Battery cells in a vehicle stand side by side, 55 mm apart, and this part links the terminal of one to the next in series. Each terminal is a flat round face of 18 mm with an M6 thread, and both faces lie level. The links carry 175 A for long and 235 A for 30 seconds. Cells vary in thickness, so the distance can be off by up to a millimetre either way. On the same side of the row the next pair of terminals is 110 mm further on, at another voltage. An insulating guard lies 15 mm above the terminals. The bay is sealed but can see some condensation. At 22 in each battery, that makes 1,320 a year.

I start from the current. A strip of 24 x 2 mm copper has 48 mm², so 175 A makes 3.6 A/mm² and 235 A makes 4.9. Over 55 mm it loses about 0.6 W, which the terminals can carry off. The 24 mm also cover the whole 18 mm face.

The holes are slots, 8.6 x 6.6 mm along the row. They take up the millimetre of scatter, so that no screw has to pull a terminal sideways. The strip is 79 mm long, which leaves 31 mm to the next one on that side. The corners are rounded to 4 mm.

It stays flat, because both faces are level, and laser cutting makes the outline and both slots without a tool. A stamping die could follow if numbers grow. Tin plating keeps the contact faces from tarnishing.

The part in build123d (millimetres):

```python
"""Busbar."""

from build123d import *

CLEAR = {3: 3.4, 4: 4.5, 5: 5.5, 6: 6.6, 8: 9, 10: 11, 12: 13}
CELL = (194, 54, 113)
SEPARATOR_T = 1
CELL_PITCH = CELL[1] + SEPARATOR_T
BUSBAR_W, BUSBAR_T = 24, 2
BUSBAR_SLOT = 8.6

with BuildPart() as busbar:
    with BuildSketch():
        RectangleRounded(BUSBAR_W, CELL_PITCH + BUSBAR_W, 4)
        with GridLocations(0, CELL_PITCH, 1, 2):
            SlotOverall(BUSBAR_SLOT, CLEAR[6], rotation=90, mode=Mode.SUBTRACT)
    extrude(amount=BUSBAR_T)

result = busbar.part
```
